When a robot mower docks, a flat tongue slides in above two sprung contacts and must press on each. Design one contact. Datum: its seat, at the centre of a hole for a 2.9 mm screw; forward is toward the incoming tongue.

- Tongue: its underside passes 2.9 to 3.2 mm above the seat, moving backward.
- Channel: 8.4 mm wide, with a wall 4 mm behind the screw.
- A sill 2.9 mm high stands 19.5 mm ahead of the screw; the contact's front end must lie below its top, or the tongue would catch it.
- The screw's head is 5.5 mm across, and clamps the lead's terminal too.
- Current: 1.5 A at 21.5 V.
- About three dockings a day, outdoors, with damp and clippings.
- 120,000 a year.

One strip can be spring, conductor and terminal. Phosphor bronze does all three, and at 120,000 a year a progressive die pierces, bends and cuts it off. Nickel plating protects it from damp.

The leaf is 8 mm wide and 0.3 mm thick, so it has 0.2 mm a side in its channel and can't turn under the screw. From a flat foot it rises at 18° to a rounded crest 3.8 mm above the seat. The tongue therefore presses it down by 0.6 to 0.9 mm.

The crest is 12 mm from the screw head's edge. At 0.87 mm the force is 3 x 110,000 x 0.018 x 0.87 / 12³ = 3 N, and the stress 3 x 12 / 0.12 = 300 MPa, which hard bronze stands again and again.

Past the crest the leaf falls at 35°. Its tip ends about 1 mm behind the sill and well below the top of it, so the tongue meets only the slope.

The part in CadQuery (millimetres):

```python
"""Charging contact. A leaf that the dock's tongue presses down; its screw is the origin."""

import math
import cadquery as cq

SMALL = (2.3, 3.3, 6.4)
CONTACT = (8, 0.3)
CONTACT_LEGS = (3.5, 10.7, 3.2)
CONTACT_ANGLES = (18, 35)
CONTACT_BEND = 1.5

(width, t), (foot, rise, nose), (angle, fall), r = CONTACT, CONTACT_LEGS, CONTACT_ANGLES, CONTACT_BEND
up, down = math.radians(angle), math.radians(-fall)


def side(d):
    """The corners of the leaf's side view, d to the left of its middle line."""
    bend = r + t / 2
    x, z = -foot, t / 2
    points = [(x, z + d)]
    x += 2 * foot
    points.append((x, z + d))
    x, z = x + bend * math.sin(up), z + bend * (1 - math.cos(up))
    points.append((x - d * math.sin(up), z + d * math.cos(up)))
    x, z = x + rise * math.cos(up), z + rise * math.sin(up)
    points.append((x - d * math.sin(up), z + d * math.cos(up)))
    x, z = x + bend * (math.sin(up) - math.sin(down)), z + bend * (math.cos(down) - math.cos(up))
    points.append((x - d * math.sin(down), z + d * math.cos(down)))
    x, z = x + nose * math.cos(down), z + nose * math.sin(down)
    points.append((x - d * math.sin(down), z + d * math.cos(down)))
    return points


bottom, top = side(-t / 2), side(t / 2)
contact = (
    cq.Workplane("XZ")
    .moveTo(*bottom[0])
    .lineTo(*bottom[1])
    .tangentArcPoint(bottom[2], relative=False)
    .lineTo(*bottom[3])
    .tangentArcPoint(bottom[4], relative=False)
    .lineTo(*bottom[5])
    .lineTo(*top[5])
    .lineTo(*top[4])
    .tangentArcPoint(top[3], relative=False)
    .lineTo(*top[2])
    .tangentArcPoint(top[1], relative=False)
    .lineTo(*top[0])
    .close()
    .extrude(width / 2, both=True)
)
screw_hole = cq.Workplane("XY").circle((SMALL[1] - 0.1) / 2).extrude(1, both=True)

result = contact.cut(screw_hole)
```
